Three battery blocks stand side by side in a rover's battery case and must stay put on rough ground, or if it rolls over. Each is 76 wide, 181 long and 167 high, 5 kg, at a pitch of 76.5. Measure from the case's floor and the middle of the row. M5 threads are set in the floor 134 to each side, on the row's centre line. A foam strip 6 thick lies between your part and the blocks' tops, to be squeezed to 4. The live poles stand in pockets that begin 69 from the centre line. A fuse holder stands 143 from the middle. The lid is 214 above the floor. The part goes in from above. Five a year.

Upside down, the blocks hang on this part with 15 kg, about 150 N. A single band over the middle of the row holds all three and stays 49 mm clear of the pole pockets, so a loose block can't short across it.

I cut it from 3 mm aluminium 5052, 40 wide, and fold it into a hat. Across the top, 150 N × 233 mm / 8 over 60 mm³ gives 73 MPa, well within the sheet's strength. Its underside is 171 above the floor, which squeezes the foam to 4. The legs pass the outer blocks with 0.5 to spare, and so stop the row from sliding sideways.

The feet turn outward, where a driver reaches the screws from above. They end at 142, 1 mm before the fuse holder. Plain 5052 resists corrosion by itself.

CAD program (FreeCAD, mm):

```python
"""Battery strap. Top on z = 0, legs toward +z."""

import FreeCAD as App
import Part
from FreeCAD import Vector

SIDES = {1: "left", -1: "right"}
CLEAR = {3: 3.4, 4: 4.5, 5: 5.5, 6: 6.6, 8: 8.5}
BLOCK, BLOCK_PITCH = (76, 181, 167), 76.5  # 12 V 18 Ah lead-acid block
STRAP_T, STRAP_FOOT, STRAP_GAP = 3, 134, 4


def outline(points, y):
    """A closed outline in x and z; a third number rounds that square corner."""
    corners = [Vector(p[0], y, p[1]) for p in points]
    bends = []
    for i, p in enumerate(points):
        corner = corners[i]
        r = p[2] if len(p) == 3 else 0
        before = (corners[i - 1] - corner).normalize()
        after = (corners[(i + 1) % len(corners)] - corner).normalize()
        centre = corner + (before + after) * r
        middle = centre - (before + after).normalize() * r
        bends.append((r, corner + before * r, middle, corner + after * r))

    edges = []
    for i, (r, start, middle, end) in enumerate(bends):
        if r:
            edges.append(Part.Arc(start, middle, end).toShape())
        following = bends[(i + 1) % len(bends)][1]
        edges.append(Part.LineSegment(end, following).toShape())
    return Part.Face(Part.Wire(edges))


def both_ways(points):
    """The right half of an outline, with its mirror image."""
    return points + [(-p[0], *p[1:]) for p in reversed(points)]


STRAP_HIGH = BLOCK[2] + STRAP_GAP + STRAP_T

x, foot = 2 * BLOCK_PITCH - BLOCK[0] / 2 + STRAP_T / 2, STRAP_HIGH - STRAP_T / 2
half = STRAP_T / 2

# The inside radius is the thickness
section = outline(both_ways([
    (x + half, 0, 2 * STRAP_T),
    (x + half, foot - half, STRAP_T),
    (STRAP_FOOT + 8, foot - half),
    (STRAP_FOOT + 8, foot + half),
    (x - half, foot + half, 2 * STRAP_T),
    (x - half, STRAP_T, STRAP_T),
]), -20)
strap = section.extrude(Vector(0, 40, 0))

for s in SIDES:
    strap = strap.cut(Part.makeCylinder(CLEAR[5] / 2, 60, Vector(s * STRAP_FOOT, 0, 140)))

result = strap
Part.show(result)
```
